Balls up to 40.6 mm across are pushed as a stack from a level track up through a column. The duct that guides them is split along its upright middle plane; this is the left half. Datum R: the column's axis at the base plate's top.

- Balls arrive level, 24 mm above R and 54 mm ahead, up to 2.6 mm off line.
- They leave upward 276 mm above R, into a collar of 48.3 mm bore that reaches 8 mm down over the duct. The collar is screwed to the column's top, and has a shoulder at 276 mm, over the duct's end.
- The column leaves a radius of 51 mm, and an opening in front for the inlet.
- The base plate is 2 mm thick and has a slot of 5.3 x 12.3 mm for both halves, 34 mm ahead.
- The right half has a 2.5 mm flange with 2.9 x 9.5 mm screws: 29 mm ahead and behind, each at heights of 122 and 247 mm, and one 4 mm behind at 17 mm.
- A jammed stack pushes with 26 N.
- Low friction matters most.
- 4,000 a year.

Friction decides the material: acetal lets the stack slide without grease. The duct turns from level to upright and then runs straight for 196.5 mm. No single core could leave that shape, but a half opens along the seam.

The bore is 43 mm, 2.4 mm wider than the largest ball. The bend uses all of the 54 mm between mouth and axis as its radius. At the mouth the bore flares to 47 mm over 8 mm, enough for a 40.6 mm ball that comes 3.2 mm off line.

The wall is 2.5 mm, so the closed duct is 48 mm outside and enters the collar with 0.15 mm a side. Along the flare the wall thins, to 0.5 mm at the mouth's lip. The duct ends 274.5 mm above R, 1.5 mm under the collar's shoulder. With no gap there, a scatter of 0.2% in the acetal's shrinkage, 0.55 mm on 276 mm, keeps the collar from seating on the column. The column's height may fall short by as much, so the two take up to 1.1 mm of the gap and leave 0.4 mm. The duct's end also slopes down by 0.3 mm from the seam to the far side of the bore. So at its widest the gap is 2.9 mm, and a ball sinks into that by only 0.05 mm. The right half must end at the same height: its designer is asked to shorten it by 1.5 mm too. A flange along the seam ends 12.5 mm below the top, clear of the collar. Its foot stands on the plate, and a tab 12 mm long drops into the slot.

Five bosses rise 8 mm from the seam, with holes right through. The screws hold in 7 mm of them.

The part in CadQuery (millimetres):

```python
"""Riser left. Z is the column's axis, and -Y is ahead. The chassis is the base plate: its top, datum R, lies at z = 78."""

import math
import cadquery as cq

STEEL = 2
BORE_R = 21.5
DUCT_WALL = 2.5
PILOT = {2.2: 1.7, 2.9: 2.3, 3.5: 2.8}  # thread-forming screws: cored hole
BOSS = {2.2: 5, 2.9: 6.2, 3.5: 7.2}
CHASSIS_Z = 78
RISER_BEND_R, RISER_Z, RISER_MOUTH = 54, 102, (2, 8)  # the mouth flares so much, over this length
RISER_SCREWS = [(-29, 200), (-29, 325), (29, 200), (29, 325), (4, 95)]
RISER_TAB = (-34, 12)  # middle and length of the tab that stands in the chassis
COLUMN_TOP = 354  # the collar's shoulder lies level with it
RISER_TOP = COLUMN_TOP - 1.5  # the gap takes the scatter in the duct's length and the column's
X = cq.Vector(1, 0, 0)
Y = cq.Vector(0, 1, 0)


def lean(length, angle):
    return length * math.tan(math.radians(angle))


def peg(at, way, d, length, draft):
    """A round body, d across at its foot, that narrows by the draft."""
    return cq.Solid.makeCone(d / 2, d / 2 - lean(length, draft), length, cq.Vector(*at), way)


def boss(top, way, length, screw):
    """A screw boss from its free end down to its root."""
    return peg(top, way, BOSS[screw], length, -0.6)


def pilot(top, way, depth, screw):
    return peg(top, way, PILOT[screw], depth, 0.55)


def riser_pipe(r, past=0):
    s = RISER_BEND_R * math.sqrt(0.5)
    path = (
        cq.Workplane("YZ")
        .moveTo(-RISER_BEND_R, RISER_Z)
        .threePointArc((s - RISER_BEND_R, RISER_Z + RISER_BEND_R - s), (0, RISER_Z + RISER_BEND_R))
        .lineTo(0, RISER_TOP + past)
    )
    return cq.Workplane("XZ", origin=(0, -RISER_BEND_R, RISER_Z)).circle(r).sweep(path)


def riser_mouth():
    """Takes a 40.6 ball that comes up to 3.2 off the bore's axis; the track brings it within 2.6."""
    flare, length = RISER_MOUTH
    return peg((0, -RISER_BEND_R, RISER_Z), Y, 2 * (BORE_R + flare), length + 4, math.degrees(math.atan(flare / length)))


r, bend = BORE_R + DUCT_WALL, RISER_Z + RISER_BEND_R

# the flange at the seam, with the foot and its tab
flange = (
    cq.Workplane("YZ")
    .polyline([
        (-r - 9, bend + 10),
        (-r, bend),
        (-RISER_BEND_R + 8, RISER_Z),
        (-RISER_BEND_R + 8, CHASSIS_Z),
        (-4, CHASSIS_Z),
        (r + 9, RISER_Z + 20),
        (r + 9, COLUMN_TOP - 14),
        (-r - 9, COLUMN_TOP - 14),
    ])
    .close()
    .extrude(-DUCT_WALL)
)
tab = cq.Workplane("YZ").center(RISER_TAB[0], CHASSIS_Z).rect(RISER_TAB[1], 2 * STEEL).extrude(-DUCT_WALL)

left = cq.Workplane("XY", origin=(-400, 0, -400)).box(400, 800, 1100, centered=(False, True, False))
top_slope = (
    cq.Workplane("XZ", origin=(0, 50, 0))
    .polyline([(1, RISER_TOP), (-30, RISER_TOP - 0.4), (-30, RISER_TOP + 5), (1, RISER_TOP + 5)])
    .close()
    .extrude(100)
)
mouth_slope = (
    cq.Workplane("XY", origin=(0, 0, CHASSIS_Z - 5))
    .polyline([(1, -RISER_BEND_R), (-30, 0.4 - RISER_BEND_R), (-30, -70), (1, -70)])
    .close()
    .extrude(60)
)

half = (
    riser_pipe(r)
    .union(flange)
    .union(tab)
    .cut(riser_pipe(BORE_R, 1))
    .cut(riser_mouth())
    .intersect(left)
    .cut(top_slope)
    .cut(mouth_slope)
)
for y, z in RISER_SCREWS:
    half = half.union(boss((-8, y, z), X, 7, 2.9)).cut(pilot((0, y, z), -X, 8, 2.9))

result = half
```
